On the taper slide of a wire EDM, a braided loop of a cable and a hose ends in a clip. The clip has to sit beside the slide's plate, where there is nothing to fix it to. Design the bracket for it.

Datum: the loop's centreline, at the level of the slide plate's underside.

- The slide plate is iron, 20 mm thick. Its edge is 34 mm from the loop's centreline, and its underside is free for at least 35 mm inward.
- The clip is 15 mm wide and lies on the datum level with the loop above it. Its M5 screw stands 20 mm from the centreline, toward the slide plate, and there is no room to hold a nut.
- The loop pulls with about 10 N as the slide moves 200 mm each way.
- Oil mist reaches it.
- 50 a year.

Clip and slide plate's underside are on one level, so a flat strip under both is enough and needs no bend. I cut it by laser from 3.04 mm DC01 sheet and zinc plate it.

It is 20 mm wide, a little more than the clip, and 74 mm long: from 6 mm outside the loop's centreline to 34 mm under the slide plate. Corners have a 4 mm radius. Cable and hose cross the long edges 2.5 mm beyond the clip, and the laser leaves these sharp, so they are rounded by about 0.5 mm before plating to keep both from chafing.

Two 4.5 mm holes lie 40 and 60 mm from the centreline. Two M4 screws go up through them into the iron, and keep the strip from turning. An M5 thread at 20 mm takes the clip's screw without a nut.

At the slide plate's edge the pull makes 10 x 34 = 340 N mm, or about 11 MPa in the strip.

CAD program (FreeCAD, mm):

```python
"""Clip plate."""

import FreeCAD as App
import Part
from FreeCAD import Vector

PLATE = 3.04
CLIP_REACH = 20
CLEARANCE = 4.5  # M4
THREAD = 5  # M5

plate = Part.makeBox(20, 74, PLATE, Vector(-10, -6, -PLATE))
plate = plate.makeFillet(4, [e for e in plate.Edges if e.BoundBox.ZLength > PLATE / 2])

holes = [Part.makeCylinder(d / 2, PLATE + 2, Vector(0, y, -PLATE - 1))
         for y, d in ((40, CLEARANCE), (60, CLEARANCE), (CLIP_REACH, THREAD))]

result = plate.cut(holes)
Part.show(result)
```
